Two fixed posts inside the end wall of an indoor switch box end the handle's travel, one at OFF and one at ON, and they also hold a padlock bracket to the wall's outside. The handle's arm is 3 mm thick, runs 4.5 to 7.5 mm from the wall's inner face, and must come to rest with its flank 5 mm from a post's centre; it is put in later, in its OFF position, from inside the box, straight along the posts. Wall and bracket are 2.5 mm thick each with 6.1 mm holes, the hardest blow of the hand is 160 N at 130 mm stopped at 56 mm radius, or 371 N, and 4,000 posts are used a year.

The post is a 10 mm shoulder with a 6 mm tail, headed from C10C wire: at 4,000 a year heading wastes no bar, and this soft steel lets the tail be upset in place.

The 10 mm diameter sets the arm's flank 5 mm from the centre. The shoulder stands 8.5 mm from the wall, 1 mm beyond the arm, so the arm bears over its full thickness. There is no head at the free end, since on the OFF post one would overlap the arm's flank and stop it going in.

The tail passes through 5 mm of wall and bracket and is upset to 9 mm across. The arm pushes about 6 mm from the shoulder's seat: 371 x 6 / 21.2 mm³ = 105 MPa if the 6 mm tail took all the bending. The shoulder's 2 mm ledge on the wall takes part of it. Zinc goes on before upsetting.

The part in FreeCAD (millimetres):

```python
"""Lockout rivet."""

import FreeCAD as App
import Part
from FreeCAD import Vector

BRACKET_T = 2.5
PIN_TAIL = 6
POST_D = 10
# shoulder diameter and length, tail diameter, grip
LOCKOUT_RIVET = (POST_D, 8.5, PIN_TAIL, 2 * BRACKET_T)


def make_rivet(d, length, tail, grip):
    """A shoulder rivet or pin, its shoulder on z = 0; the tail is upset to 1.5 diameters."""
    shoulder = Part.makeCylinder(d / 2, length)
    shank = Part.makeCylinder(tail / 2, grip, Vector(0, 0, -grip))
    upset = Part.makeCylinder(1.5 * tail / 2, 1.2, Vector(0, 0, -grip - 1.2))
    return shoulder.fuse(shank).fuse(upset).removeSplitter()


lockout_rivet = make_rivet(*LOCKOUT_RIVET)

result = lockout_rivet
Part.show(result)
```
